Wanted: the housing for a brush roller's two-stage gear drive in a floor robot, 100,000 a year. Datum: the roller's axis at the tunnel's left end face; distances are forward, up and outward.

The roller gear, 20.2 mm across, has a shaft in a 686 ball bearing (6 × 13 × 5). The idler, 36.2 across, turns on a 2.5 mm pin at 8.0 forward, 12.5 up. The motor sits at 20.0 forward, 31.4 up, on the tunnel's side: boss 10, two M2.5 threads 16 apart and 3 deep, its pinion 11.6 across. The gears fill 5.7 to 12.9 outward.

The tunnel offers screw lugs 26.5 behind and 27 ahead, both 3.5 below the axis. The guard's back lies 12.6 below. Its front hook rises to 7.5 below, 10.9 to 13.6 ahead and 10.0 to 15.6 outward. Case and cover together have 15.7 outward before a wheel motor's shaft.

Peak roller torque is 0.12 N m. Hair and dust must stay out.

Outward room decides the shape. A flat-backed tray 13.2 mm deep leaves 2.5 mm for a cover and its running gap. I mould it in ABS, because the loads are small: 0.12 N m on the roller gear's 9.6 mm pitch radius is 12.5 N.

Floor 2 mm, walls 1.6 mm. The outline is three circles round the three axes. The one at the roller has a 12.4 mm radius, which just clears the guard's back at 12.6; the one at the idler has 20.1. The guard's front hook sets that: its near corner lies 20.2 from the idler's axis, and a radius of 20.4, with about 0.7 mm round the gear, would run case and cover into it by 0.1 mm. At 20.1, less the 0.1 that the draft takes off on the way out to the hook, the case passes it with 0.2 mm to spare and still has 0.35 round the gear. I ask the cover's designer for 20.0 here, which leaves the same 0.2 mm.

The bearing sits in a 16.6 mm boss with a 12.92 mm seat, pressed in from the open side. A smaller boss beside it holds the idler's pin, so one core sets both places.

Pads under the motor screws are 2.3 mm thick, so an M2.5 × 5 enters 2.7 of its 3 mm. Two flat ears reach the tunnel's lugs, and two outside lugs take the cover's screws.

CAD program (CadQuery, mm):

```python
"""Roller gear case. Its origin is the brief's datum; x runs from the roller to the motor, 57.5 degrees up from forward, y forward and down, z outward.
ROLLER_Y, ROLLER_Z, TUNNEL_LEFT and GEAR_CASE_LUGS count from the robot's own origin, with x to its right, y forward and z up."""

import math
import cadquery as cq

DRAFT, LEAST_DRAFT = 1.0, 0.6
SMALL_PILOT = 1.75
SMALL_CLEAR = 2.5
PRESS, LAND = 0.08, 2.8  # interference of steel in plastic, and the length that grips
PIN_PLAY = 0.04
COARSE = 0.8
ROLLER_Y = 53
ROLLER_Z = 22.5
TUNNEL_LEFT = -77.5
GEAR_CASE_LUGS = [(26.5, 19), (80, 19)]  # y, z
ROLLER_PINION, ROLLER_WHEEL, ROLLER_LAST_PINION, ROLLER_GEAR = 12, 44, 13, 24
ROLLER_TRAIN_ANGLE = 57.5
ROLLER_IDLER = COARSE * (ROLLER_LAST_PINION + ROLLER_GEAR) / 2
ROLLER_MOTOR = ROLLER_IDLER + COARSE * (ROLLER_PINION + ROLLER_WHEEL) / 2
ROLLER_CASE_DEPTH, ROLLER_CASE_SCREWS = 13.2, [(24, 20.8), (8, -21.7)]


def polar(radius, angle, origin=(0, 0)):
    return origin[0] + radius * math.cos(math.radians(angle)), origin[1] + radius * math.sin(math.radians(angle))


def disc(d, spots, z0, z1, draft=DRAFT):
    """Discs of diameter d at z0, carried to z1 and narrowing by the draft; a negative draft widens them."""
    r0 = d / 2
    r1 = r0 - abs(z1 - z0) * math.tan(math.radians(draft))
    discs = cq.Workplane("XY")
    for x, y in spots:
        discs = discs.union(
            cq.Workplane("XZ", origin=(x, y, 0))
            .polyline([(0, z0), (r0, z0), (r1, z1), (0, z1)])
            .close()
            .revolve(360, (0, 0), (0, 1))
        )
    return discs


def link(a, ra, b, rb):
    """Two circles and the tangents between them."""
    way = math.degrees(math.atan2(b[1] - a[1], b[0] - a[0]))
    spread = math.degrees(math.acos((ra - rb) / math.dist(a, b)))
    return (
        cq.Workplane("XY")
        .moveTo(*polar(ra, way + spread, a))
        .threePointArc(polar(ra, way + 180, a), polar(ra, way - spread, a))
        .lineTo(*polar(rb, way - spread, b))
        .threePointArc(polar(rb, way, b), polar(rb, way + spread, b))
        .close()
    )


def pilots(d, spots, mouth, end):
    """Holes for thread-forming screws."""
    return disc(d, spots, mouth, end, LEAST_DRAFT)


def seat(d, floor, mouth, lead_in=DRAFT, grip=LAND):
    """A press seat: a land without draft at the floor, and a lead-in from there to the mouth."""
    land = floor + math.copysign(grip, mouth - floor)
    return disc(d, [(0, 0)], floor, land, 0).union(disc(d, [(0, 0)], land, mouth, -lead_in))


def pin_seat(d, spot, mouth, floor):
    """A blind hole for a gear's pin, with a lead-in."""
    hole = disc(d + PIN_PLAY, [spot], mouth, floor, 0)
    return hole.union(disc(d + 0.8, [spot], mouth, mouth + math.copysign(0.5, floor - mouth), 40))


MOTOR_SCREW_SEAT = 2.3  # a screw M2.5 x 5 enters 2.7 of the 3 that the motors allow
MOTOR_385 = (27.7, 37.8, 2.3, 12, 10, 8, 2.5, 2, 5)
ROLLER_CASE_PLANE = cq.Plane(
    origin=(TUNNEL_LEFT, ROLLER_Y, ROLLER_Z), xDir=(0, *polar(1, ROLLER_TRAIN_ANGLE)), normal=(-1, 0, 0)
)
ROLLER_CASE_EARS = [ROLLER_CASE_PLANE.toLocalCoords(cq.Vector(TUNNEL_LEFT, y, z)).toTuple()[:2] for y, z in GEAR_CASE_LUGS]
ROLLER_BEARING_Z = 0.8
ROLLER_GEAR_Z = 5.8
IDLER_PIN, IDLER_PIN_FOOT = (2.5, 12), 2.2


def roller_case_plan(grow, z0, z1):
    """Circles round the three axes; the idler's passes the guard's front hook with 0.2 to spare."""
    return (
        disc(2 * (12.4 + grow), [(0, 0)], z0, z1, LEAST_DRAFT)
        .union(disc(2 * (20.1 + grow), [(ROLLER_IDLER, 0)], z0, z1, LEAST_DRAFT))
        .union(disc(2 * (13.4 + grow), [(ROLLER_MOTOR, 0)], z0, z1, LEAST_DRAFT))
    )


def make_roller_gear_case():
    idler = (ROLLER_IDLER, 0)
    motor_screws = [(ROLLER_MOTOR, MOTOR_385[5]), (ROLLER_MOTOR, -MOTOR_385[5])]

    case = roller_case_plan(0, 0, ROLLER_CASE_DEPTH)
    for x, y in ROLLER_CASE_SCREWS:
        lug = link((x, y), 2.7, (ROLLER_IDLER + 0.85 * (x - ROLLER_IDLER), 0.85 * y), 2.9)
        case = case.union(lug.extrude(ROLLER_CASE_DEPTH, taper=LEAST_DRAFT))
    for ear in ROLLER_CASE_EARS:
        case = case.union(link(ear, 3.2, (6, 0), 6).extrude(2))
    case = case.cut(roller_case_plan(-1.6, ROLLER_CASE_DEPTH, 2))
    case = case.union(disc(16.6, [(0, 0)], 1, ROLLER_GEAR_Z - 0.2))
    case = case.union(disc(5.4, [idler], 1, ROLLER_GEAR_Z - 0.2))
    case = case.cut(seat(13 - PRESS, ROLLER_BEARING_Z, ROLLER_GEAR_Z, 4))  # ball bearing 686
    case = case.cut(disc(10.8, [(0, 0)], ROLLER_BEARING_Z + 0.1, -1, 5))
    case = case.union(disc(5.2, motor_screws, 1, MOTOR_SCREW_SEAT, 0))
    case = case.cut(disc(MOTOR_385[4] + 0.1, [(ROLLER_MOTOR, 0)], -1, 3, 0))
    case = case.cut(disc(2.8, motor_screws, -1, 3, 0))
    case = case.cut(pin_seat(IDLER_PIN[0], idler, ROLLER_GEAR_Z - 0.2, IDLER_PIN_FOOT))
    case = case.cut(pilots(SMALL_PILOT, ROLLER_CASE_SCREWS, ROLLER_CASE_DEPTH, 1.5))
    return case.cut(disc(SMALL_CLEAR, ROLLER_CASE_EARS, -1, 3, 0))


result = make_roller_gear_case()
```
